A welding robot's cast base is open underneath, and a flat steel plate 322 mm across closes it against dust and splashes from the floor (IP54); this part seals between the two. The plate lies in a round recess 324 mm wide and 10 mm deep, whose flat floor runs inward to an opening of 290 mm, and twelve M5 screws, evenly spaced on a 308 mm circle, press it on. The joint doesn't move and is opened only for service; 400 are needed a year.

The joint is flat, still and seldom opened, so a sheet gasket is enough. It is laser-cut from 1 mm nitrile, which stands oil and needs no cutting die at 400 a year.

- **Outside, 322 mm:** flush with the plate, so it has 1 mm of play all round in the recess.
- **Inside, 294 mm:** this centres the 14 mm band on the screw circle and keeps its edge 2 mm back from the opening, so all of the band lies on metal.
- **Holes, 5.5 mm:** they clear the M5 screws and leave 4.25 mm of rubber on each side.

The twelve screws stand about 80 mm apart, and the plate has to carry their pressure from one to the next. Soft sheet helps, since it needs little force to follow the two faces.

CAD program (CadQuery, mm):

```python
"""Bottom gasket."""

import math
import cadquery as cq

CLEARANCE = {3: 3.4, 4: 4.5, 5: 5.5, 6: 6.6, 8: 9, 10: 11, 16: 18}
GASKET = 1
BOTTOM_PLATE = 322
BOTTOM_SCREWS = (308, 12)


def polar(radius, angle):
    return radius * math.cos(math.radians(angle)), radius * math.sin(math.radians(angle))


def ring(circle, count, start=None):
    """A bolt circle; it straddles the x axis unless a start angle is given."""
    return [polar(circle / 2, (180 / count if start is None else start) + 360 * k / count) for k in range(count)]


inside = 2 * BOTTOM_SCREWS[0] - BOTTOM_PLATE
outside = BOTTOM_PLATE
thickness = GASKET
screws = ring(*BOTTOM_SCREWS)
screw = 5

result = (
    cq.Workplane("XY")
    .circle(outside / 2)
    .circle(inside / 2)
    .pushPoints(screws)
    .circle(CLEARANCE[screw] / 2)
    .extrude(thickness)
)
```
